This is the frame of a pair of locking pliers, and the half that rests in the palm. Datum: main pivot axis, x rearward, z up, mid-plane y = 0.

- Fixed jaw: a tang 8.6 mm wide, top at z = 12.55 with 2.8 mm corners, enters from the front. Its shoulder stops at x = -31.5.
- Moving jaw: 8.6 mm thick, swings on the main pivot with at most 0.1 mm side play.
- Main rivet: 7.9 mm shank stepping to 7.0 mm for the far side; 8.2 kN.
- Screw collar: 13.5 mm spigot on z = 0, 40 mm deep, shouldered at x = 127; pulls rearward with 6.2 kN.
- Toggle link: 4.76 mm thick, its tail pushes up with 2.35 kN at z = 6.85, anywhere from x = 93 to 115.
- Return spring: 1 mm wire hook at (58.5, 7.3), pulled toward (6, -20) with up to 29 N.
- Used in rain; 8,000 a year. The press makes no undercuts and takes no chrome-alloy sheet.

Two side walls and a back are all that the neighbours need, so this is a channel pressed from 1.9 mm C45 strip, later hardened and nickel plated.

At the head it is 12.5 mm wide. That leaves 8.7 mm inside, 0.05 mm on each side of the jaw. Toward the tail it is 17.5 mm wide, so the 13.5 mm spigot has 13.7 mm. The back keeps a 5 mm flat inside there, enough for the whole width of the 4.76 mm link. Between them the channel swells to 20 mm, with gradual changes that suit pressing.

The rivet holes are pierced after forming, to stay in line: 7.9 mm in one wall, 7.0 mm in the other. Each wall then carries half the load, and the smaller one sees 4,100 / (7 × 1.9) = 308 MPa in bearing.

The spring hooks over a 5 mm tab lanced from the back and bent in at 45°. The pull draws the hook toward the tab's root, so it can't slide off.

The part in FreeCAD (millimetres):

```python
"""Fixed handle."""

import math

import FreeCAD as App
import Part
from FreeCAD import Vector

MAIN = (0, 0)


def ease(rows, x, column=1):
    """A size that runs smoothly from one row (x, size, ...) to the next."""
    x = min(max(x, rows[0][0]), rows[-1][0])
    for a, b in zip(rows, rows[1:]):
        if x <= b[0]:
            f = (x - a[0]) / (b[0] - a[0])
            return a[column] + (b[column] - a[column]) * f * f * (3 - 2 * f)


HEAD_X, TAIL_X, HEAD_W, SWELL_W, GRIP_W = -31.5, 127, 12.5, 20, 17.5
FIXED_T, HEAD_TOP, HEAD_R = 1.9, 14.5, 4.75
FIXED_WIDTHS = [(8, HEAD_W, HEAD_R), (50, SWELL_W, 7.5), (78, GRIP_W, 6.25)]
FIXED_BACK = [(-6, HEAD_TOP), (78, GRIP_W / 2)]
FIXED_SIDE = [(HEAD_X, 20, 0), (HEAD_X + 10, -3, 10), (2, 27, 40), (110, -107.5, -100), (TAIL_X - 2, -5.5, 2), (TAIL_X, 20, 0)]
FIXED_RIM = -23  # clear below the side outline
TAB_X, TAB_W, WINDOW_X, WINDOW_D = 51, 5, 61, 7
TAB_SINK, TAB_R, TAB_ANGLE, TAB_LEG = 0.1, 3, 45, 6
MAIN_D = 8
RIVET_STEP = 1
PIVOT_PLAY = 0.1


def outline(arcs):
    """A closed profile from arcs (centre x, centre z, radius) and the tangents between them; the first corner is sharp."""
    tangents = []
    for (ax, az, ra), (bx, bz, rb) in zip(arcs, arcs[1:] + arcs[:1]):
        dx, dz = bx - ax, bz - az
        angle = math.atan2(dz, dx) - math.pi / 2 - math.asin((rb - ra) / math.hypot(dx, dz))
        out_x, out_z = math.cos(angle), math.sin(angle)
        tangents.append((Vector(ax + out_x * ra, 0, az + out_z * ra), Vector(bx + out_x * rb, 0, bz + out_z * rb)))
    edges = [Part.LineSegment(*tangents[0]).toShape()]
    for (x, z, r), (_, last), (start, end) in zip(arcs[1:], tangents, tangents[1:]):
        if last.distanceToPoint(start) > 1e-6:
            centre = Vector(x, 0, z)
            middle = centre + ((last + start) * 0.5 - centre).normalize() * abs(r)
            edges.append(Part.Arc(last, middle, start).toShape())
        edges.append(Part.LineSegment(start, end).toShape())
    return Part.Face(Part.Wire(edges))


def form(inside=False):
    """The body that the channel is pressed to, or the room inside it."""
    wall, sections = FIXED_T * inside, []
    rim = FIXED_RIM - wall
    for x in range(int(HEAD_X) - 8, int(TAIL_X) + 12, 4):
        y = ease(FIXED_WIDTHS, x) / 2 - wall * math.hypot(1, (ease(FIXED_WIDTHS, x + 1) - ease(FIXED_WIDTHS, x - 1)) / 4)
        z = ease(FIXED_BACK, x) - wall * math.hypot(1, (ease(FIXED_BACK, x + 1) - ease(FIXED_BACK, x - 1)) / 2)
        r = ease(FIXED_WIDTHS, x, 2) - wall
        k = r * (1 - math.sqrt(0.5))  # from the square corner to the middle of its arc
        p1, p2 = Vector(x, -y, rim), Vector(x, -y, z - r)
        p3, p4 = Vector(x, r - y, z), Vector(x, y - r, z)
        p5, p6 = Vector(x, y, z - r), Vector(x, y, rim)
        section = [
            Part.LineSegment(p1, p2),
            Part.Arc(p2, Vector(x, k - y, z - k), p3),
            Part.LineSegment(p3, p4),
            Part.Arc(p4, Vector(x, y - k, z - k), p5),
            Part.LineSegment(p5, p6),
            Part.LineSegment(p6, p1),
        ]
        sections.append(Part.Wire([curve.toShape() for curve in section]))
    return Part.makeLoft(sections, True, False, False, 8)


def channel():
    side = outline(FIXED_SIDE)
    side.translate(Vector(0, -SWELL_W, 0))
    side = side.extrude(Vector(0, 2 * SWELL_W, 0))
    return form().cut(form(inside=True)).common(side)


def rivet_sizes(pivot):
    """A rivet's shank and tail. Each fits its wall closely, so that both walls share the load; only the pivot has play."""
    return pivot - PIVOT_PLAY, pivot - RIVET_STEP


def cross_holes(places, d, far_d):
    """Holes along y; those in the wall at -y may be smaller."""
    holes = []
    for x, z in places:
        holes.append(Part.makeCylinder(d / 2, SWELL_W, Vector(x, 0, z), Vector(0, 1, 0)))
        holes.append(Part.makeCylinder(far_d / 2, SWELL_W, Vector(x, 0, z), Vector(0, -1, 0)))
    return holes


def spring_tab():
    """The strip of the back that is lanced and bent inward."""
    top = ease(FIXED_BACK, TAB_X) - TAB_SINK
    axis = Vector(TAB_X, 0, top - FIXED_T - TAB_R)
    strip = Part.Face(Part.makePolygon([
        Vector(TAB_X, -TAB_W / 2, top - FIXED_T),
        Vector(TAB_X, TAB_W / 2, top - FIXED_T),
        Vector(TAB_X, TAB_W / 2, top),
        Vector(TAB_X, -TAB_W / 2, top),
        Vector(TAB_X, -TAB_W / 2, top - FIXED_T),
    ]))
    bend = strip.revolve(axis, Vector(0, 1, 0), TAB_ANGLE)
    strip.rotate(axis, Vector(0, 1, 0), TAB_ANGLE)
    angle = math.radians(TAB_ANGLE)
    leg = strip.extrude(Vector(math.cos(angle), 0, -math.sin(angle)) * TAB_LEG)
    return bend.fuse(leg).removeSplitter()


window = Part.makeCylinder(WINDOW_D / 2, SWELL_W, Vector(WINDOW_X, 0, 0))
window = window.fuse(
    Part.makeBox(WINDOW_X - TAB_X, TAB_W, SWELL_W, Vector(TAB_X, -TAB_W / 2, 0))
).removeSplitter()

result = (
    channel()
    .cut(window)
    .fuse(spring_tab())
    .cut(cross_holes([MAIN], *rivet_sizes(MAIN_D)))
)
Part.show(result)
```
